When a floor robot's dust bin slides home, two air ports have to seal at once against the wall in front of it. The gap between wall and bin is 2.7 mm all over, and the bin closes it square on.

Heights are from the lower edge of the lower port in the wall; everything is centred. Lower port: 103 mm wide, 0 to 12 mm in the wall; 100 mm wide, 1 to 11.5 mm in the bin. Upper port: a duct end 112 mm wide from 21.5 to 32.6 mm, open inside over 108.8 mm from 23.1 to 31 mm; in the bin 109.4 mm wide, 23.4 to 30.5 mm. The bin's flat front runs from -4.4 to 32.3 mm, and a ceiling lies at 33 mm.

The fan pulls 1,400 Pa. The bin's latch must not feel more than 12 N from the seal. Dusty air, bin out every few days. One per robot, 60,000 robots a year.

The latch's limit decides this part: a full pad over both ports would push too hard. So I use a narrow frame round each port, 4 mm wide, in one piece, with the strip between the two frames cut out as well.

The sheet is 4 mm thick, squeezed by a third in the 2.7 mm gap. Soft semi-closed-cell EPDM sealing foam then pushes with about 5 kPa. On 1,950 mm² of face that makes 10 N, below the 12 N allowed and still over three times the fan's pull. The grade I order may push with 6 kPa at most at this squeeze, which makes 11.7 N. Open-cell foam can be as soft, but the fan would draw air through it.

The lower opening is 102 x 10.9 mm, close to the ports. The upper one is 108 mm wide but only 5.1 mm high. Its top strip needs 4 mm below the ceiling and so covers some of the port, which I accept. Only 1.3 mm of that strip, from 31 to 32.3 mm, is pinched between duct and bin; the rest hangs over the port. This is the seal's weakest line, and the first place to look for leaks on the first robots.

The outline is flat and has one thickness, so it is cut on a steel-rule die and glued to the wall, where it stays when the bin is emptied.

CAD program (FreeCAD, mm):

```python
"""Port gasket. A narrow frame round each of the bin's two ports; its y runs up the wall.
The lower edge of the wall's lower port, from which the brief's heights count, is at y = 35.

The soft foam, 5 kPa when squeezed by a third, pushes on the bin with 10 N."""

import FreeCAD as App
import Part
from FreeCAD import Vector

WALL = 2
CEILING_Z = 68
THROAT_X = 52
THROAT_Z = (35, 47)
DUCT_Z = (56.5, 66)
DUCT_X = 56
GASKET_T = 4


def rect(x0, x1, y0, y1, r, grow=0):
    """A plate of the gasket's thickness with rounded corners."""
    box = Part.makeBox(x1 - x0 + 2 * grow, y1 - y0 + 2 * grow, GASKET_T, Vector(x0 - grow, y0 - grow, 0))
    return box.makeFillet(r + grow, [e for e in box.Edges if e.BoundBox.ZLength > GASKET_T / 2])


web, top = GASKET_T, CEILING_Z - 0.4
lower = (1 - THROAT_X, THROAT_X - 1, THROAT_Z[0] + 0.6, THROAT_Z[1] - 0.5)
upper = (2 - DUCT_X, DUCT_X - 2, DUCT_Z[0] + WALL, top - web)

gasket = rect(lower[0] - web, lower[1] + web, lower[2] - web, upper[2], 3).fuse(rect(*upper, 1, web))
for opening in (rect(*lower, 1), rect(*upper, 1), rect(*lower[:2], lower[3] + web, upper[2] - web, 1)):
    gasket = gasket.cut(opening)

result = gasket.removeSplitter()
Part.show(result)
```
